The part of an X-ray detector that may touch a patient. It floats in front of the panel, and its movement trips switches. Datum: centre of the panel's front face, z toward the patient.

- Four plungers with M5 threads end at (±216, ±150, 15). Round each, a 27 mm coil spring presses on the cap.
- Stroke: 15 mm toward the panel (482 x 452 mm), on which it may then land, and 6 mm to any side, clear of the panel's flanks and of the housing behind it (526 x 496 mm, front rim at z = -24).
- It should overlap that rim, and its face may not pass z = 30.
- It carries a 1.5 kg grid, 400 x 380 x 3 mm, on its face. Rails: M4 at x = ±208, y = -95, 0 and 95. Latches: M4 at (232, 195) and (244, 195), and at the opposite corner.
- The beam passes through it. A touch pushes with up to 110 N.
- Wiped and draped. 100 a year.

The beam wants an even, thin, closed face and the patient wants no edges, so this is a shallow tray vacuum-formed in 3 mm ABS V0. Its holes are drilled in a jig.

The stroke sets the depth. Wells 8 mm deep put their inner floors on the plunger ends at z = 15, so the face comes to z = 26. The tray is 54 mm deep and its rim ends at z = -28, 4 mm behind the housing's front rim.

At the rim it measures 550 x 520 mm outside. Because the walls lean in, that leaves 8.7 mm round the housing's rim at rest and 7.7 mm with the cap pushed right in. It needs about 7.25 mm there: 6 mm of float, 0.25 mm that the cap can shift on its screws, and the 1 mm or so by which a formed tray of this size varies. A rim of 547 x 517 mm would leave only 6.2 mm, and might rub on the housing at the end of its stroke.

The well floors are 36 mm across outside and slightly more inside, so each 27 mm spring sits flat. The screw heads lie below the face. The walls have 4 degrees of draft, the corners a 50 mm radius and the front edge 11 mm, which also keeps drapes from catching.

CAD program (FreeCAD, mm):

```python
"""Detector cap. Here z = 0 is its rim, which lies 28 mm behind the panel's front face; z points toward the patient."""

import math
import FreeCAD as App
import Part
from FreeCAD import Vector

UP = Vector(0, 0, 1)
SIDES = (-1, 1)


def square(width, height=None, at=(0, 0)):
    return [(at[0] + i * width / 2, at[1] + j * (height or width) / 2) for i in SIDES for j in SIDES]


def at_z(z, spots):
    return [Vector(x, y, z) for x, y in spots]


CLEAR = {4: 4.5, 5: 5.5}
WALL, DIMPLE_R = 3, 9
CAP_DIMPLE = 8
CAP_DIMPLE_R = 18
GUARD_H, GUARD_W = 45, 50
DETECTOR_CAP = (550, 520, 50, 54, 11)
PANEL = (482, 452, GUARD_H)
CAP_SCREWS = square(PANEL[0] - GUARD_W, 300)
GRID = (400, 380, 3)
GRID_RAIL_SCREWS = [(GRID[0] / 2 + 8, y) for y in (-95, 0, 95)]
LATCH_BOLT = (10, 3)
LATCH_SCREWS = [(29, 0), (41, 0)]
LATCH_AT = (GRID[0] / 2 + 3, (GRID[1] + LATCH_BOLT[0]) / 2 + 0.1)


def centred(width, height, radius, z):
    """A wire round a rectangle with rounded corners."""
    x, y = width / 2, height / 2
    a, b = x - radius, y - radius
    return Part.Wire([
        Part.makeLine(Vector(-a, -y, z), Vector(a, -y, z)),
        Part.makeCircle(radius, Vector(a, -b, z), UP, 270, 360),
        Part.makeLine(Vector(x, -b, z), Vector(x, b, z)),
        Part.makeCircle(radius, Vector(a, b, z), UP, 0, 90),
        Part.makeLine(Vector(a, y, z), Vector(-a, y, z)),
        Part.makeCircle(radius, Vector(-a, b, z), UP, 90, 180),
        Part.makeLine(Vector(-x, b, z), Vector(-x, -b, z)),
        Part.makeCircle(radius, Vector(-a, -b, z), UP, 180, 270),
    ])


def clear_holes(points, size, depth):
    return [Part.makeCylinder(CLEAR[size] / 2, depth, point) for point in points]


def dimples(points, wall=0, radius=DIMPLE_R):
    """Formed wells in which the cover screws lie; with wall, their backs."""
    return [Part.makeCone(radius + 0.41 * wall, radius + 0.41 * wall + 35, 35, point - UP * wall) for point in points]


def edges_at(shape, z):
    return [e for e in shape.Edges if all(abs(v.Z - z) < 1e-3 for v in e.Vertexes)]


def tray(length, width, corner, height, edge, draft, screws, dimple, wall=0, dimple_r=DIMPLE_R):
    """A drafted tray that stands on its rim at z = 0; with wall, the room inside it, which runs past the rim."""
    slope = math.tan(math.radians(draft))
    inset = wall * math.hypot(1, slope) - 2 * wall * slope
    top = height - wall
    top_inset = inset + (height + wall) * slope
    body = Part.makeLoft([
        centred(length - 2 * inset, width - 2 * inset, corner - inset, -2 * wall),
        centred(length - 2 * top_inset, width - 2 * top_inset, corner - top_inset, top),
    ], True, True)
    body = body.makeFillet(edge - wall, edges_at(body, top))
    body = body.cut(dimples(at_z(height - dimple, screws), wall, dimple_r))
    # the dimples' rims are the only full circles in the top face
    rims = [e for e in edges_at(body, top) if len(e.Vertexes) == 1]
    return body.makeFillet(DIMPLE_R - wall, rims)


def detector_cap_body(wall=0):
    return tray(*DETECTOR_CAP, 4, CAP_SCREWS, CAP_DIMPLE, wall, CAP_DIMPLE_R)


cap = detector_cap_body().cut(detector_cap_body(WALL))
holes = clear_holes(at_z(0, CAP_SCREWS), 5, DETECTOR_CAP[3])
grid_screws = GRID_RAIL_SCREWS + [(LATCH_AT[0] + x, LATCH_AT[1] + y) for x, y in LATCH_SCREWS]
for turn in SIDES:
    holes += clear_holes(at_z(0, [(turn * x, turn * y) for x, y in grid_screws]), 4, DETECTOR_CAP[3])

result = cap.cut(holes)
Part.show(result)
```
